Two upright steel tubes carry the upper body of an indoor robot, and each needs a foot that spreads its load to two M6-threaded pillars under a 3 mm deck. With the centre of the 25 mm square tube as datum, the pillars stand 125 mm ahead and 75 mm behind on the same line; the tube leans 10 degrees sideways, and a printer's side lies 55 mm from its centre. When a guest leans on the tray, each foot takes about 175 N downward and 30 N m of forward tilt; 300 feet are needed a year.

The foot works as a short beam between two pillars, so I make it a flat bar of S235, laser-cut to 40 x 226 mm with rounded corners, and weld the tube to it. Two 6.6 mm holes take the screws into the pillars. The 40 mm width leaves 7.5 mm beside the tube for the weld, and 35 mm to the printer.

The front pillar carries 175 × 75/200 + 30,000/200 = 216 N. At the tube's front face, 112.5 mm away, that bends the bar with 24 N m. At 6 mm thick the section modulus is 240 mm³ and the stress 101 MPa. A 4 mm bar would reach about 228 MPa, right at the yield of 235.

A 10 mm hole under the tube drains it when the welded mast is cleaned for powder coating.

CAD program (build123d, mm):

```python
"""Mast foot."""

from build123d import *

HEAVY_T = 6
PILLAR_YS = (-125, 75)
MAST_FOOT = (40, PILLAR_YS[1] - PILLAR_YS[0] + 26)
CLEAR = {3: 3.4, 4: 4.5, 5: 5.5, 6: 6.6, 8: 9}


def circles(points, d):
    """Holes in the open sketch."""
    with Locations(*points):
        Circle(d / 2, mode=Mode.SUBTRACT)


with BuildPart() as foot:
    with BuildSketch():
        with Locations((0, sum(PILLAR_YS) / 2)):
            RectangleRounded(*MAST_FOOT, 10)
        circles([(0, y) for y in PILLAR_YS], CLEAR[6])
        circles([(0, 0)], 10)  # drains the tube
    extrude(amount=HEAVY_T)

result = foot.part
```
